Design the jaw plate of a tow hitch. Two of them, one over the other with 54 mm between their faces, hold an upright 25 mm pin that a trolley's drawbar eye hangs on.

Take the pin's axis as datum. The steel mounting plate's face is 68 mm ahead of it. Bolt heads sit on that plate 72 mm to each side, level with the jaws, and a socket needs 15 mm round each bolt's centre. The pin goes in and out by hand; its 40 mm collar rests on the upper jaw.

The pull is 1,765 N, away from the plate. Assume that one jaw may take all of it. The eye can also rest on the lower jaw with 490 N. Floors are washed, and paint would soon wear off here. Quantity: 120 a year.

Bending by the eye's weight and tearing behind the pin are the two cases. Both are mild, so this is a flat laser-cut plate of S235, 12.7 mm thick, welded to the mounting plate and then zinc plated.

At the root it is 90 mm wide, which leaves 12 mm to the socket's room on each side. There the weight gives 490 N × 68 mm / 2,419 mm³ = 14 MPa.

The plate tapers to 68 mm and ends 38 mm behind the pin's axis, with 30 mm corner radii, so that nothing sharp sticks out. Behind the hole 25 mm of steel remain: 1,765 N over two shear faces of 25 × 12.7 mm is under 3 MPa.

The hole is 25.5 mm, loose enough for a hand-fitted pin. Round it the collar has a 7 mm ledge to sit on.

CAD program (OpenSCAD, mm):

```openscad
// Hitch jaw.

$fn = 96;

THICK = 12.7;
JAW_W = 90;
JAW_REACH = 68;
TOW_PIN_D = 25;

TOP_X = 34;
TOP_Y = 38;
CORNER_R = 30;

eps = 0.01;

// An outline from its right half.
module symmetric(points) {
    polygon(concat(
        points,
        [for (i = [len(points) - 1 : -1 : 0]) [-points[i][0], points[i][1]]]
    ));
}

module outline() {
    // The sides lean inwards, and the top corners are tangent to them.
    lean = atan((JAW_W / 2 - TOP_X) / (JAW_REACH + TOP_Y));
    sweep = 90 - lean;
    cx = TOP_X - CORNER_R * tan(sweep / 2);
    cy = TOP_Y - CORNER_R;
    steps = ceil($fn / 4);

    symmetric(concat(
        [[JAW_W / 2, -JAW_REACH]],
        [for (i = [0 : steps])
            let (a = lean + sweep * i / steps)
            [cx + CORNER_R * cos(a), cy + CORNER_R * sin(a)]]
    ));
}

difference() {
    linear_extrude(THICK) outline();
    translate([0, 0, -eps])
        cylinder(d = TOW_PIN_D + 0.5, h = THICK + 2 * eps);
}
```
